The last joint of a robot arm turns this part, which carries the tool flange and houses a small circuit board.

Datum: joint axis, z toward the tool.
- Gear output: face at z = 27, 56 mm across, eight M3 on a 44 mm circle, a 4 mm dowel. The fixed gear case, 70 mm across, reaches z = 22 with its screw heads.
- The arm's barrel is 75 mm across and ends in a seal ring at z = 13.5.
- Tool flange: 80 mm across, back face at z = 56, six M3 and a 3 mm pin on a 72 mm circle. An O-ring in its back face, 66.2 mm across the cord's middle, seals on this part. The tool seats on the flange's 63 mm boss at z = 66, and this part must stay behind that.
- Board: 63.4 mm across, underside at z = 46, three M2.5 screws on 58.5 mm. From 22° to 185°, counted from x, it is cut back to a radius of 23 mm, where the buttons and the socket reach in.
- Under the board, a flat coiled cable 52 mm across and 5.6 mm high must wind and unwind.
- Two M10 x 1 push buttons and one M12 x 1 socket face sideways, heads 13.6 and 18 mm across, threads 13 mm long, each on a gasket 1.5 mm thick.
- Peak torque 36 Nm; splashed, above food.
- 50 a year.

Almost every interface lies on the joint axis, so the part is turned from 6061-T6 bar, then drilled, tapped and anodised.

Outside, it flares from the barrel's 75 mm to 85 mm by z = 34, which leaves a rim round the 80 mm flange seat. A shallow decorative line marks the end of the flare.

Inside, the steps follow the stack. A 71 mm pocket clears the gear case. A 7 mm web bolts to the output and has a 19 mm cable hole. Above it is a room 54 mm across and 12 mm high. The output screws' 3 mm heads leave 9 mm for the 5.6 mm cable coil. A 64 mm bore with a ledge at z = 46 takes the board.

The buttons and socket need flat seats on a round wall, so each has a spot face 1.2 mm deep, 14 mm across for a button and 18.5 mm for the socket. The heads fit inside, so nothing stops them: each is turned in until its underside is level with the wall above and below it, which squeezes the 1.5 mm gasket to 1.2 mm. Behind the spot face the wall is 9.3 mm thick above the ledge and 14.3 mm below it, so the threads hold over at least 9 mm.

The model, in build123d:

```python
"""Tool body."""

from dataclasses import dataclass
from math import cos, radians, sin
from build123d import *

FLANGE_REACH = 150
PITCH = {2.5: 0.45, 3: 0.5, 4: 0.7, 5: 0.8, 6: 1, 8: 1.25, 10: 1, 12: 1, 20: 1.5, 22: 1}
CLEAR = {2.5: 2.9, 3: 3.4, 4: 4.5, 5: 5.5, 6: 6.6, 8: 9}
LEAD_IN = 0.5
PRESS = 0.02
PLATE_TOP = 6
BEARING_TOP = 3
WAVE_FLOOR = 10
CUP_WALL, WAVE_SPRING, BEARING_LIP, PILOT_DEPTH, SEAM = 6, 0.6, 2.4, 3, 0.5
DOWEL_SLIDES = 4.03
POST_ANGLES = (0, 90, 270)
LUG_ANGLES = (60, 180, 300)
KEY_PIN = 3
KEY_DEPTH = 6
CODE_RING = 4.5
READ_GAP = 0.5
CARRIER = 5
GLIDE, BAND_SQUEEZE, BAND_STRETCH = 1, 0.8, 1  # a seam's band presses its glide ring on the face that turns; stretching it on costs 0.1 of the squeeze


@dataclass(frozen=True)
class Size:
    """One of the three joint sizes, each with its own size of strain-wave gear."""
    name: str
    gear: int
    barrel: float
    band: float
    case_d: float
    case_pcd: float
    case_screws: tuple  # count, thread, length
    ring_h: float
    wave: tuple  # wave generator: diameter, height
    out_z: float
    out_d: float
    out_pcd: float
    out_screws: tuple
    web: float
    cup_d: float
    stator: tuple  # outside, bore, stack, end winding
    bearing: tuple  # number, bore, outside, width
    seal_d: float
    inner_seal: tuple  # bore, outside, width
    tube: tuple  # outside, bore
    tube_bearing: tuple  # number, bore, outside
    liner: float  # its wall
    brake: tuple  # diameter, length, diameter of the disc
    leads: tuple  # the hole for the motor's leads: diameter, angle
    tie_screw: float  # lengths
    brake_screw: float
    board_d: float
    plugs: tuple  # on the board, for the barrel's joint: motor, feedback, power, bus; those for the neck's mirror them
    leg_pitch: float  # of a bridge's three legs
    pad: tuple  # the thermal pad's reach to each side of the motor plug
    ear: float  # the spot face under each ear of the heat plate

    ring_top = property(lambda s: PLATE_TOP + s.ring_h)
    front = property(lambda s: BEARING_TOP - s.bearing[3])
    stack_top = property(lambda s: s.front - 2.5)
    stack_end = property(lambda s: s.stack_top - s.stator[2])
    cup_floor = property(lambda s: s.stack_end - s.stator[3] - 0.5)
    cup_end = property(lambda s: s.cup_floor - CUP_WALL)
    hub_end = property(lambda s: s.cup_floor - s.bearing[3] - WAVE_SPRING - BEARING_LIP)
    hub_d = property(lambda s: s.bearing[2] + 5)
    brake_end = property(lambda s: s.cup_end - s.brake[1])
    code_top = property(lambda s: s.brake_end - 0.5)
    shaft_end = property(lambda s: s.code_top - CODE_RING)
    carrier_top = property(lambda s: s.shaft_end - READ_GAP)
    carrier_end = property(lambda s: s.carrier_top - CARRIER)
    tube_end = property(lambda s: s.carrier_end - READ_GAP - CODE_RING)
    wave_top = property(lambda s: WAVE_FLOOR + s.wave[1])
    seal_roof = property(lambda s: s.wave_top + 1 + s.inner_seal[2])
    carrier_r = property(lambda s: s.post_r - 4)
    head_r = property(lambda s: s.hub_d / 2 - 1)
    post_r = property(lambda s: s.stator[0] / 2 - 3.5)
    tie_angle = property(lambda s: 180 / s.case_screws[0])
    dowel_angle = property(lambda s: 180 / s.out_screws[0])
    rim = property(lambda s: 3 * s.case_screws[1] + 2)
    case_thread = property(lambda s: 2.5 * s.case_screws[1])
    web_top = property(lambda s: s.out_z + s.web)
    pocket_floor = property(lambda s: s.out_z - PILOT_DEPTH)
    cable_bore = property(lambda s: s.tube[0] + 8)
    case_holes = property(lambda s: circle_of(s.case_pcd, s.case_screws[0]))
    tie_holes = property(lambda s: circle_of(s.case_pcd, 2, s.tie_angle))
    key_hole = property(lambda s: polar(s.case_pcd / 2, 3 * s.tie_angle))
    out_holes = property(lambda s: circle_of(s.out_pcd, s.out_screws[0]))
    dowel_hole = property(lambda s: polar(s.out_pcd / 2, s.dowel_angle))
    posts = property(lambda s: [polar(s.post_r, angle) for angle in POST_ANGLES])
    lugs = property(lambda s: [polar(s.post_r, angle) for angle in LUG_ANGLES])
    lead_hole = property(lambda s: polar(s.post_r - 0.5, s.leads[1]))
    band_bore = property(lambda s: s.case_d - BAND_STRETCH)
    band_h = property(lambda s: s.band + SEAM - GLIDE + BAND_SQUEEZE)
    ear_r = property(lambda s: s.post_r + 5)
    ears = property(lambda s: [polar(s.ear_r, angle) for angle in EAR_ANGLES])

    @property
    def sockets(self):
        """Where the plugs sit on the drive board, all on the face toward the cap; x points away from the neck."""
        return {f"{end} {name}": (side * x, y) for end, side in (("side", 1), ("neck", -1)) for name, (x, y) in zip(("motor", "feedback", "power", "bus"), self.plugs)}


SMALL = Size("Small", 14, 75, 13, 70, 64, (8, 3, 25), 13, (35, 8), 27, 56, 44, (8, 3, 12), 7, 58, (50, 30, 8, 4), (6803, 17, 26, 5), 23, (15, 21, 3), (11, 8.5), (6700, 10, 15), 0.3, (48, 14, 34), (4, 240), 16, 30,
             58, ((11, 13), (10, 4), (19.5, -9), (10.75, -18)), 4.5, (12, 7), 12)


@dataclass(frozen=True)
class Housing:
    """A two-joint housing. Its barrel lies along x, with the link at -x and the cap at +x; its neck points to -z."""
    name: str
    size: Size
    side: float  # centre to the barrel's joint face
    neck: float  # centre to the neck's end
    seat: float  # centre to the seat of the neck's cartridge
    swell: float  # the barrel's largest radius
    back: float  # centre to the back of the cap
    corner: float  # radius of the cap's back edge
    seam: float  # where the cap's seam crosses the barrel's axis
    opening: tuple  # length, width and offset of the opening under the cap
    post: float  # standoffs: cup to heat plate
    stud: float  # board to cap
    wall: float
    trunks: tuple  # diameters of the barrel's cables, then of the neck's, as they lie side by side on the heat plate's back

    plate_x = property(lambda h: -h.side - h.size.cup_end + h.post)
    board_x = property(lambda h: h.plate_x + HEAT_PLATE + SPACER)
    cap_x = property(lambda h: h.board_x + BOARD + h.stud)
    tie_at = property(lambda h: (h.plate_x + h.side + h.size.tube_end, -sum(h.trunks[3:]) / 2))  # along and across the trunks, where the barrel's end their one bend


FORE_TRUNK = (3.5, 2, 2)
TOOL_TRUNK = (1, 1, 1, 1.3, 1.3)  # through J6 the bus is three twisted pairs of AWG 30, with no sheath
WRIST = Housing("Wrist", SMALL, 53, 84, 84, 41, 64, 14, 21, (82, 68, 0), 45, 25, 6, FORE_TRUNK + TOOL_TRUNK)
BOARD, SPACER, HEAT_PLATE = 1.6, 6, 3
EAR_ANGLES = (115, 245)
TOOL_FACE = FLANGE_REACH - WRIST.seat
TOOL_D, TOOL_FLARE, TOOL_LINE, FLANGE_PROUD = 85, 34, (0.8, 0.4), 1
TOOL_ROOM = 54
TOOL_LEDGE = (64, 46)
FLANGE_D = 80
FLANGE_THICK = 10
FLANGE_SCREW_PCD = 72
BUTTON_Z, BUTTON_ANGLES, SOCKET_Z, SOCKET_ANGLE = 47, (83, 115), 48, 42
PORTS = {"button": (10, 14), "socket": (12, 18.5)}
SPOT_DEPTH = 1.2
TOOL_BOARD_PCD = 58.5
TOP = (Align.CENTER, Align.CENTER, Align.MAX)


def polar(r, angle):
    return r * cos(radians(angle)), r * sin(radians(angle))


def circle_of(d, count, start=0):
    return [polar(d / 2, start + k * 360 / count) for k in range(count)]


def broken(corners):
    """An outline's points; a corner with a third number is chamfered by it."""
    points = []
    for before, corner, after in zip(corners[-1:] + corners[:-1], corners, corners[1:] + corners[:1]):
        here = Vector(corner[:2])
        points += [tuple(here + (Vector(p[:2]) - here).normalized() * corner[2])[:2] for p in (before, after)] if len(corner) > 2 else [corner]
    return points


def half_section(corners):
    """The sketch that a round piece is revolved from: (radius, z) or (radius, z, chamfer)."""
    with BuildSketch(Plane.XZ) as sketch:
        with BuildLine():
            Polyline(broken(corners), close=True)
        make_face()
    return sketch.sketch


def ring(inside, outside, z0, z1):
    return half_section([(inside / 2, z0), (outside / 2, z0), (outside / 2, z1), (inside / 2, z1)])


def tapped(d, depth):
    """Blind threads at the current locations, with the tap drill three pitches deeper."""
    Cylinder(d / 2, depth, align=TOP, mode=Mode.SUBTRACT)
    Cylinder((d - PITCH[d]) / 2, depth + 3 * PITCH[d], align=TOP, mode=Mode.SUBTRACT)


def bored(d, depth):
    Cylinder(d / 2, depth, align=TOP, mode=Mode.SUBTRACT)


def at(plane, points):
    return Locations([plane * Pos(x, y) for x, y in points])


def output_holes(plane, s):
    with at(plane.offset(s.web_top), s.out_holes):
        bored(CLEAR[s.out_screws[1]], s.web)
    with at(plane.offset(s.web_top), [s.dowel_hole]):
        bored(DOWEL_SLIDES, s.web)


FLANGE_BACK = TOOL_FACE - FLANGE_THICK
FLANGE_SCREWS = circle_of(FLANGE_SCREW_PCD, 6, 10)
FLANGE_KEY_AT = polar(FLANGE_SCREW_PCD / 2, 340)
TOOL_BOARD_HOLES = [polar(TOOL_BOARD_PCD / 2, angle) for angle in (0, 205, 285)]


def tool_port(angle, z):
    x, y = polar(TOOL_D / 2, angle)
    return Plane((x, y, z), z_dir=(x, y, 0))


TOOL_PORTS = [*[("button", angle, BUTTON_Z) for angle in BUTTON_ANGLES], ("socket", SOCKET_ANGLE, SOCKET_Z)]
TOOL_FLARE_R = (TOOL_FLARE - SMALL.band - SEAM) ** 2 / (TOOL_D - SMALL.barrel) + (TOOL_D - SMALL.barrel) / 4


def tool_body_profile():
    """Its first stretch is the flare's arc."""
    s, top = SMALL, TOOL_FACE - FLANGE_PROUD
    first, r = s.band + SEAM, s.case_d / 2 + 0.5
    return [(s.barrel / 2, first), (TOOL_D / 2, TOOL_FLARE), (TOOL_D / 2, top, 1), (FLANGE_D / 2, top, LEAD_IN), (FLANGE_D / 2, FLANGE_BACK), (TOOL_LEDGE[0] / 2, FLANGE_BACK, 0.3),
            (TOOL_LEDGE[0] / 2, TOOL_LEDGE[1]), (TOOL_ROOM / 2, TOOL_LEDGE[1]), (TOOL_ROOM / 2, s.web_top), (s.cable_bore / 2, s.web_top, 1),
            (s.cable_bore / 2, s.out_z), (s.out_d / 2, s.out_z), (s.out_d / 2, s.pocket_floor, LEAD_IN), (r, s.pocket_floor), (r, first)]


with BuildPart() as body:
    with BuildSketch(Plane.XZ):
        with BuildLine():
            start, *rest = broken(tool_body_profile())
            RadiusArc(start, rest[0], -TOOL_FLARE_R)
            Polyline(*rest, start)
        make_face()
    revolve(axis=Axis.Z)
    revolve(ring(TOOL_D - 2 * TOOL_LINE[1], TOOL_D + 1, TOOL_FLARE, TOOL_FLARE + TOOL_LINE[0]), Axis.Z, mode=Mode.SUBTRACT)
    output_holes(Plane.XY, SMALL)
    with at(Plane.XY.offset(FLANGE_BACK), FLANGE_SCREWS):
        tapped(3, 7)
    with at(Plane.XY.offset(FLANGE_BACK), [FLANGE_KEY_AT]):
        bored(KEY_PIN - PRESS, KEY_DEPTH)
    with at(Plane.XY.offset(TOOL_LEDGE[1]), TOOL_BOARD_HOLES):
        tapped(2.5, 5.5)
    for kind, angle, z in TOOL_PORTS:
        with Locations(tool_port(angle, z)):
            bored(PORTS[kind][0], 18)
            bored(PORTS[kind][1], SPOT_DEPTH)

result = body.part
```
